A hollow cast robot arm has an opening in its side, left by the casting core. It must be closed against cement dust, and the closure must come off for inspection.

- The opening is 95 by 39 mm, in the middle of a flat machined pad of 135 by 65 mm, whose corners are rounded to 7.5 mm.
- The same hollow has five more openings, which have no covers: three of 133 by 63 mm and a 12 mm hole for a gauge pin in the opposite wall, and one of 85 by 75 mm at the shoulder end.
- Four M4 threads, 9 mm deep, lie at (±59, ±24) from the opening's centre.
- A cable sleeve of 54 mm diameter runs along the pad's length. Its axis lies 52 mm to one side of the centre and 35 mm above the pad.
- The closure may stand over the pad's edge by up to 2 mm.
- No load but its own weight, in an arm that swings fast.
- 200 a year.

Nothing loads this piece, so a flat plate is enough. It is laser-cut from 2 mm mild steel and powder coated black. At 200 a year a cut blank needs no tool.

The plate is 136 by 66 mm, half a millimetre over the pad along each side, so the pad's machined face is covered to its edge. It laps the opening by 20 mm at the ends and 13 mm at the sides, which gives dust a long way in without a gasket. But it shuts this opening only: dust still gets into the arm through the other five, and they must be closed too if the hollow is to stay clean, the gauge pin's hole with a plug that pulls out. The four 4.5 mm holes sit 9 mm from the edges, and the corners are rounded to 8 mm, so the plate stands half a millimetre over the pad there too. Sharper corners of 3 mm would stand 2.6 mm over the pad's rounder ones, 0.6 mm more than allowed. The model below has no covers or plug for the other five openings. Where the plate runs under the cable sleeve, the sleeve is still about 16 mm above the pad, so 2 mm of sheet passes easily.

The part in build123d (millimetres):

```python
"""Arm cover."""

import math
from build123d import *

LEAD_IN = 0.5
PLUG = 14
PITCH = {3: 0.5, 4: 0.7, 5: 0.8, 6: 1, 8: 1.25, 10: 1.5, 12: 1.75, PLUG: 1.5, 16: 2, 20: 2.5, 32: 1.5}
CORE_HOLE = {3: 2.5, 4: 3.3, 5: 4.2, 6: 5, 8: 6.8, 10: 8.5, 12: 10.2, PLUG: 12.5, 16: 14, 20: 17.5, 32: 30.5}
CLEAR = {3: 3.4, 4: 4.5, 5: 5.5, 6: 6.6, 8: 9, 10: 11, 12: 13.5, 16: 17.5, 20: 22}


def polar(r, angle, centre=(0, 0)):
    return centre[0] + r * math.cos(math.radians(angle)), centre[1] + r * math.sin(math.radians(angle))


def eye(x, y, r):
    """A round that an outline wraps; a plain (x, y, r) is a corner rounded with r."""
    return x, y, r, "eye"


def tangents(rounds):
    """The outward direction of the straight that leaves each round (x, y, signed radius)."""
    pairs = zip(rounds, rounds[1:] + rounds[:1])
    return [math.atan2(b[1] - a[1], b[0] - a[0]) - math.acos((a[2] - b[2]) / math.dist(a[:2], b[:2])) for a, b in pairs]


def corner_arcs(marks, inset=0.0, z=0.0):
    """Start, middle and end of the arc at each mark; at a sharp corner the three are one."""
    if len(marks) == 1:
        return [[Vector(*polar(marks[0][2] - inset, a, marks[0]), z) for a in (0, 180, 360)]]
    out = tangents([(m[0], m[1], m[2] if len(m) == 4 else 0) for m in marks])
    arcs = []
    for k, (x, y, r, *is_eye) in enumerate(marks):
        turn = (out[k] - out[k - 1]) % math.tau
        if not is_eye:
            turn = (turn + math.pi) % math.tau - math.pi
            r = math.copysign(r, turn)
            back, mid = r / math.cos(turn / 2), out[k - 1] + turn / 2
            x, y = x - back * math.cos(mid), y - back * math.sin(mid)
        reach, angles = r - inset, (out[k - 1], out[k - 1] + turn / 2, out[k])
        if r == 0 or reach * turn <= 0:
            reach, angles = reach / math.cos(turn / 2), [angles[1]] * 3
        arcs.append([Vector(x + reach * math.cos(a), y + reach * math.sin(a), z) for a in angles])
    return arcs


def outline(marks, inset=0.0, z=0.0):
    """A face of straights and tangent arcs through corners and eyes, given anticlockwise."""
    if len(marks) == 1:
        return Face(Wire.make_circle(marks[0][2] - inset, Plane((*marks[0][:2], z))))
    arcs, edges = corner_arcs(marks, inset, z), []
    for arc, following in zip(arcs, arcs[1:] + arcs[:1]):
        if arc[0] != arc[1]:
            edges.append(Edge.make_three_point_arc(*arc))
        edges.append(Edge.make_line(arc[2], following[0]))
    return Face(Wire(edges))


def box_marks(x0, y0, x1, y1, r):
    return [(x0, y0, r), (x1, y0, r), (x1, y1, r), (x0, y1, r)]


def centred(size, r, at=(0, 0)):
    return box_marks(at[0] - size[0] / 2, at[1] - size[1] / 2, at[0] + size[0] / 2, at[1] + size[1] / 2, r)


def turned(profile):
    """A solid of revolution about Z from (radius, z) points."""
    return Solid.revolve(Face(Wire.make_polygon([(r, 0, z) for r, z in profile])), 360, Axis.Z)


def tap_drill_depth(hole):
    return hole.depth + 3 * PITCH[hole.d]


def bore_solid(hole):
    r, depth = hole.d / 2, hole.depth
    if hole.kind == "tap":
        core, deep = CORE_HOLE[hole.d] / 2, tap_drill_depth(hole)
        profile = [(0, 0), (r, 0), (r, depth), (core, depth), (core, deep), (0, deep + 0.6 * core)]
    elif hole.kind == "sink":
        profile = [(0, 0), (r, 0), (0, r)]
    elif hole.kind == "seat":
        profile = [(0, 0), (r + LEAD_IN, 0), (r, LEAD_IN), (r, depth), (0, depth)]
    else:
        profile = [(0, 0), (r, 0), (r, depth), (0, depth + (0 if hole.kind == "flat" else 0.6 * r))]
    return Location(Plane(hole.at, z_dir=hole.along)) * turned(profile)


def machine(part, holes):
    """Cuts the holes from the part that is being built, those of one kind and size together."""
    for size in dict.fromkeys((h.kind, h.d, tuple(h.along)) for h in holes):
        add([bore_solid(h) for h in holes if (h.kind, h.d, tuple(h.along)) == size], mode=Mode.SUBTRACT)


SHEET = 2
ARM_COVER_SIZE = (136, 66)
ARM_COVER_SCREWS = [(x * 59, y * 24) for x in (-1, 1) for y in (-1, 1)]


def make_flat(marks, thickness, openings, holes=()):
    """A laser-cut plate on z = 0. openings: outlines that the laser cuts; holes: what is drilled after."""
    with BuildPart() as plate:
        with BuildSketch():
            add(outline(marks))
            add([outline(m) for m in openings], mode=Mode.SUBTRACT)
        extrude(amount=thickness)
        machine(plate, holes)
    return plate.part


def rounds(points, d):
    return [[eye(*p, d / 2)] for p in points]


# The corners follow the pad's, half a millimetre outside them
ARM_COVER = centred(ARM_COVER_SIZE, 8), SHEET, rounds(ARM_COVER_SCREWS, CLEAR[4])

result = make_flat(*ARM_COVER)
```
